Please design the long side of the frame round a 1903 x 1134 mm solar panel: 400,000 a year. Measure from its outer face, its mid-length and the rack's mounting plane.

- Height: 30 mm, for existing edge clamps.
- Glass laminate: 5.1 mm thick, 1128 mm wide, edge 3 mm in, bedded in silicone, rear face 21.4 mm off the mounting plane. Cells start 16 mm in.
- M8 bolts into cross rails or brackets: 21 mm in, at ±600 or ±450 mm. M4 earth lug: mid-length.
- Short rails meet it at 45°; their rear flanges are 18 mm wide.
- A corner key enters each end: 8.9 mm across its teeth, 16.2 mm high, centred 10.5 mm off the mounting plane. Two tooth gaps have square backs 24.5 and 29 mm from the rail's end.

Wind is 2400 Pa from behind, adding 386 N from each short rail; snow is 5400 Pa in front. Outdoors, -40 to +85 °C, 25 years.

The section is constant, so the rail is extruded in 6061-T6, anodised, mitred, then slotted and drilled.

The 6.4 mm groove leaves about 0.65 mm of silicone on each face of the glass. Its bottom stands 1.5 mm from the glass edge; cooling by 60 °C takes 14e-6 × 1128 × 60/2 = 0.5 mm of that.

Behind it, a closed cavity 8.8 mm wide grips the key's 8.9 mm teeth. Two dimples at each end are staked into the tooth gaps, clear of the short rail's flange.

The 30 mm flange gives a 16 mm M8 washer full seating. Slots of 9 x 14 mm allow 3 mm either way along the rail.

With bolts at ±600 mm, wind gives 386 × 0.352 + 2400 × 0.352³/6 = 153 Nm, about 150 MPa on 1000 mm³. At ±450 mm it is 244 Nm, about the 240 MPa proof stress: **missed**, for snow too. At ±600 mm both are to be tested, snow on cross rails only. These catch the sagging glass; brackets don't, and there snow gives 153 × 5400/2400 = 344 Nm, about 340 MPa: **missed**. No rail 30 mm high takes the snow at every fixing: at ±450 mm it gives 244 × 5400/2400 = 549 Nm, which even at the proof stress needs 2290 mm³, and a lip out to the cells with an inner wall out to the M8 washer would bring this section to only about 1300 mm³. So the mounting instructions must hold brackets at ±600 mm to 2400 Pa in front, and the ±450 mm slots to 1600 Pa either way (244 × 1600/2400 = 163 Nm, about 160 MPa). The model states these limits beside the slots' sizes. The lead engineer must choose: accept them, or allow a taller frame, which the existing edge clamps won't fit.

The model, in FreeCAD:

```python
"""Long rail, drawn sunny side down: z = 0 is mid-groove, and the rack's mounting plane is z = 24."""

import FreeCAD as App
import Part
from FreeCAD import Vector

LENGTH = 1903
DEPTH = 30
OUTER_WALL, CAVITY_W, INNER_WALL = 1.5, 8.8, 1.3
RAIL_W = OUTER_WALL + CAVITY_W + INNER_WALL
LIP_T, LIP_BEVEL, EDGE_R, DIE_R = 2.8, 1, 1, 0.4
GROOVE_H, SHELF_T, RECESS_W, RECESS_H = 6.4, 1.6, 3.5, 0.3
SPILL_Y, SPILL_W, SPILL_H, LEAD_IN = 8, 3.5, 0.6, 0.6
LONG_FLANGE = 30
FLANGE_T = 1.8
BEAD_R, BEAD_H = 1, 0.5  # two beads in the cavity guide the key
FACE_Z = -GROOVE_H / 2 - LIP_T
BACK_Z = FACE_Z + DEPTH
CAVITY_H = DEPTH - LIP_T - GROOVE_H - SHELF_T - FLANGE_T
CAVITY_Z = BACK_Z - FLANGE_T - CAVITY_H / 2
SLOT_L, SLOT_W, SLOT_Y, SLOT_SPANS = 14, 9, 21, (1200, 900)  # two M8 bolts, at either span
# Limits for the mounting instructions:
# span 1200, to be tested: 2400 Pa from behind; in front 5400 Pa on cross rails, 2400 Pa on brackets
# span 900: 1600 Pa either way
SLOTS = sorted((side * span / 2, SLOT_Y) for span in SLOT_SPANS for side in (-1, 1))
HOLE_D, EARTH_HOLE, DRAIN_INSET = 4.2, (0, SLOT_Y), 60  # M4 earth lug and drains
KEY_W = CAVITY_W + 0.1  # press fit over the teeth
KEY_LEG = 32
TOOTH_PITCH = 4.5
TOOTH_H = 2
TOOTH_LAND = 1.2
DIMPLES, DIMPLE_W, DIMPLE_H, DIMPLE_BITE = 2, 8, 1, 0.05  # in each leg's outer tooth gaps


def prism(points, direction):
    return Part.Face(Part.makePolygon(points + points[:1])).extrude(direction)


def profile_bar(points, length):
    """A bar along x, centred on x = 0, from the (y, z) points of its profile."""
    return prism([Vector(-length / 2, y, z) for y, z in points], Vector(length, 0, 0))


def long_edges(shape):
    return [e for e in shape.Edges if e.BoundBox.XLength > 1]


def groove_section(length):
    """The room for the laminate's edge: a flared mouth, a store of sealant in the shelf, an overflow in the lip."""
    top, bottom = GROOVE_H / 2, -GROOVE_H / 2
    groove = profile_bar([
        (OUTER_WALL, bottom),
        (SPILL_Y - SPILL_W / 2, bottom),
        (SPILL_Y - SPILL_W / 2 + SPILL_H, bottom - SPILL_H),
        (SPILL_Y + SPILL_W / 2 - SPILL_H, bottom - SPILL_H),
        (SPILL_Y + SPILL_W / 2, bottom),
        (RAIL_W - LEAD_IN, bottom),
        (RAIL_W, bottom - LEAD_IN),
        (RAIL_W, top + LEAD_IN),
        (RAIL_W - LEAD_IN, top),
        (OUTER_WALL + RECESS_W + 2 * RECESS_H, top),
        (OUTER_WALL + RECESS_W, top + RECESS_H),
        (OUTER_WALL, top + RECESS_H),
    ], length)
    return groove.makeFillet(DIE_R, [e for e in long_edges(groove) if e.CenterOfMass.y < OUTER_WALL + 0.01])


def rail_section(flange, length):
    section = profile_bar([
        (0, FACE_Z), (RAIL_W - 2 * LIP_BEVEL, FACE_Z), (RAIL_W, FACE_Z + LIP_BEVEL),
        (RAIL_W, BACK_Z - FLANGE_T), (flange, BACK_Z - FLANGE_T), (flange, BACK_Z), (0, BACK_Z),
    ], length)
    section = section.makeFillet(DIE_R, [e for e in long_edges(section) if e.CenterOfMass.y > EDGE_R])
    section = section.makeFillet(EDGE_R, [e for e in long_edges(section) if e.CenterOfMass.y < 0.01])

    cavity = Part.makeBox(length, CAVITY_W, CAVITY_H, Vector(-length / 2, OUTER_WALL, CAVITY_Z - CAVITY_H / 2))
    cavity = cavity.makeFillet(DIE_R, long_edges(cavity))
    beads = [
        Part.makeCylinder(
            BEAD_R, length,
            Vector(-side * length / 2, OUTER_WALL + CAVITY_W / 2, CAVITY_Z + side * (CAVITY_H / 2 + BEAD_R - BEAD_H)),
            Vector(side, 0, 0))
        for side in (-1, 1)
    ]
    return section.cut(cavity.cut(beads)).cut(groove_section(length))


def drains(length):
    """They drain the cavity; water inside the frame runs off over the short rails' narrow flange."""
    return [(side * (length / 2 - DRAIN_INSET), OUTER_WALL + CAVITY_W / 2) for side in (-1, 1)]


def mitred(section, length):
    """One side of the frame along x, its outer face on y = 0."""
    z = FACE_Z - 1
    mitre = prism([
        Vector(-length / 2 - DEPTH, -DEPTH, z),
        Vector(length / 2 + DEPTH, -DEPTH, z),
        Vector(length / 2 - 2 * DEPTH, 2 * DEPTH, z),
        Vector(-length / 2 + 2 * DEPTH, 2 * DEPTH, z),
    ], Vector(0, 0, DEPTH + 2))
    return section.common(mitre).removeSplitter()


def slot(x, y, z, height):
    straight, r = (SLOT_L - SLOT_W) / 2, SLOT_W / 2
    a, b = Vector(x - straight, y - r, z), Vector(x + straight, y - r, z)
    c, d = Vector(x + straight, y + r, z), Vector(x - straight, y + r, z)
    wire = Part.Wire([
        Part.LineSegment(a, b).toShape(),
        Part.Arc(b, Vector(x + SLOT_L / 2, y, z), c).toShape(),
        Part.LineSegment(c, d).toShape(),
        Part.Arc(d, Vector(x - SLOT_L / 2, y, z), a).toShape(),
    ])
    return Part.Face(wire).extrude(Vector(0, 0, height))


def dimpled(rail, length):
    """The inner wall is staked into the key's tooth gaps until it bears on both flanks. That takes up any play,
    locks the corner and bonds it for earthing. The dimples lie beyond the short rail's flange, open to a straight punch."""
    ramp = TOOTH_PITCH - TOOTH_LAND
    root, tip = [ramp * (1 - (KEY_W - CAVITY_W + depth) / TOOTH_H) + DIMPLE_BITE for depth in (0, DIMPLE_H)]
    backs = [length / 2 - OUTER_WALL - KEY_LEG + (tooth + 1) * TOOTH_PITCH for tooth in range(DIMPLES)]

    def dimples(y):
        outline = [(-DIMPLE_BITE, 0), (-DIMPLE_BITE, -DIMPLE_H), (tip, -DIMPLE_H), (root, 0)]
        return [
            prism([Vector(side * (x + dx), y + dy, CAVITY_Z - DIMPLE_W / 2) for dx, dy in outline],
                  Vector(0, 0, DIMPLE_W))
            for side in (-1, 1) for x in backs
        ]

    locked = rail.fuse(dimples(RAIL_W - INNER_WALL)).removeSplitter()
    return locked.cut(dimples(RAIL_W)).removeSplitter()


staked = True

bar = mitred(rail_section(LONG_FLANGE, LENGTH + DEPTH), LENGTH)
cut_h = FLANGE_T + 2 * BEAD_H  # through the flange and the bead, into the cavity
holes = [slot(x, y, BACK_Z - cut_h, cut_h) for x, y in SLOTS]
holes += [Part.makeCylinder(HOLE_D / 2, cut_h, Vector(x, y, BACK_Z - cut_h))
          for x, y in [EARTH_HOLE] + drains(LENGTH)]
rail = bar.cut(holes).removeSplitter()

result = dimpled(rail, LENGTH) if staked else rail
Part.show(result)
```
